Tie rods steer the legs of a bed trainer's base. Each rod ends in a ball joint, and this part holds the ball to a steel plate.

- Plate: 7.94 mm thick, open on both faces; its hole is made to suit.
- Ball: bore 8 mm, 12 mm wide. Its housing is a ring 24 mm outside and 9 thick.
- The rod tilts by up to 11 degrees out of the plate's plane, and the housing must touch nothing.
- Load: 3 kN across the part at the ball's middle, in both directions, whenever staff spread the legs.
- It must not work loose, and ball and part must be replaceable with spanners.
- Quantity: 4,000 a year.

The load acts beside the plate, so it bends the part as well as shearing it, and the ball should sit close. I put it on a collar only 4 mm high: 3 kN × 10 mm gives 30 Nm at the plate. The collar is 22 mm wide there. Drawn up to 20 kN by an M12 nut, it lifts only beyond 70 Nm, so the joint doesn't rock. Medium-strength thread locker keeps that nut from working loose.

Round all over, the part would turn with the M12 nut, which takes about 0.2 × 20 kN × 12 mm = 48 Nm. So its M12 end has a socket for a 6 mm hexagon key, 6 mm deep, the size that M12 set screws have. Round the socket the thread keeps 84 - 32 = 52 mm², which 20 kN load with 385 MPa, about half the yield of the steel I use.

Toward the ball the collar tapers to 11 mm. A straight one would touch the housing at 11 degrees.

The shank is plain 11.97 mm for the first 6 mm in the plate and takes the shear there, clear of the thread. The pin above is 8 mm, plain through most of the ball, then M8 for a locking nut. It bends at 3 kN × 6 mm / 50 mm³ = 358 MPa. That rules out mild steel, so I turn it from quenched and tempered 42CrMo4 bar.

The load reverses, though, and at a sharp corner 358 MPa would in time crack even this steel. So the pin's root has a radius of 0.3 mm, which the chamfer of the ball's bore clears, and the M8 nut is drawn up with 25 Nm. That presses the ball's 10.3 mm face on the collar with at least 12 kN, so it lifts only at 12 kN × 2.06 mm = 25 Nm, and the load gives 18 Nm. Ball and pin then bend as one, and the pin sees about 130 MPa each way. Turned, this steel bears about 400 MPa each way; the notch at the root halves that, and the nut's pull takes another 30%. That leaves 140 MPa for millions of reversals, far more than the legs are ever spread.

CAD program (build123d, mm):

```python
"""Eye stud. Carries a rod end. Its fitted shank takes the shear and its wide collar the moment: drawn up to 20 kN it lifts at 70 Nm, and 3 kN in the rod give 30"""

import math
from build123d import *

EYE_COLLAR = (22, 11, 4)  # of a rod end's stud: diameter on the plate, diameter under the ball, height
EYE_SHANK, EYE_PIN = (12, 15.5), (8, 23.5)  # its ends in the plate and in the ball: thread, length
EYE_SOCKET = (6, 6, 7.5)  # in the shank's end, for a hexagon key: size, depth, depth of its drilled hole
EYE_ROOT = 0.3  # radius at the pin's root; the M8 nut is drawn up with 25 Nm, so that ball and pin bend as one


def sin(degrees):
    return math.sin(math.radians(degrees))


def cos(degrees):
    return math.cos(math.radians(degrees))


def tan(degrees):
    return math.tan(math.radians(degrees))


def outline(*corners):
    """A face through corners (x, y); a third number rounds the corner, or chamfers it if negative."""
    points, ends = [Vector(*c[:2]) for c in corners], []
    for k, (corner, point) in enumerate(zip(corners, points)):
        size = corner[2] if len(corner) > 2 else 0
        back, on = (points[k - 1] - point).normalized(), (points[(k + 1) % len(points)] - point).normalized()
        half = back.get_angle(on) / 2
        reach = size / tan(half) if size > 0 else -size
        crown = point + (back + on).normalized() * (size / sin(half) - size) if size > 0 else None
        ends.append((point + back * reach, crown, point + on * reach))
    edges = []
    for (start, crown, end), following in zip(ends, ends[1:] + ends[:1]):
        if crown is not None:
            edges.append(Edge.make_three_point_arc(start, crown, end))
        elif (end - start).length > 1e-6:
            edges.append(Edge.make_line(start, end))
        if (following[0] - end).length > 1e-6:
            edges.append(Edge.make_line(end, following[0]))
    face = Face(Wire(edges))
    return face if face.normal_at().Z > 0 else -face


def spin(*corners, mode=Mode.ADD):
    """Revolves corners (radius, z) about z."""
    revolve(Plane.XZ * outline(*corners), Axis.Z, mode=mode)


def hexagon(across_flats):
    r = across_flats / 2 / cos(30)
    return outline(*[(r * cos(60 * k), r * sin(60 * k)) for k in range(6)])


(foot, seat, height), shank, pin = EYE_COLLAR, EYE_SHANK[0] / 2 - 0.015, EYE_PIN[0] / 2 - 0.01
(key, depth, drilled), low = EYE_SOCKET, -EYE_SHANK[1]
with BuildPart() as part:
    spin((0, -EYE_SHANK[1]), (shank, -EYE_SHANK[1], -0.9), (shank, 0), (foot / 2, 0, -0.3), (foot / 2, 1.2), (seat / 2, height), (pin, height, EYE_ROOT),
         (pin, height + EYE_PIN[1], -0.7), (0, height + EYE_PIN[1]))
    spin((0, low), (key / 2, low), (key / 2, low + drilled), (0, low + drilled + key / 2 / tan(59)), mode=Mode.SUBTRACT)
    extrude(Plane.XY.offset(low) * hexagon(key + 0.1), depth, mode=Mode.SUBTRACT)

result = part.part
```
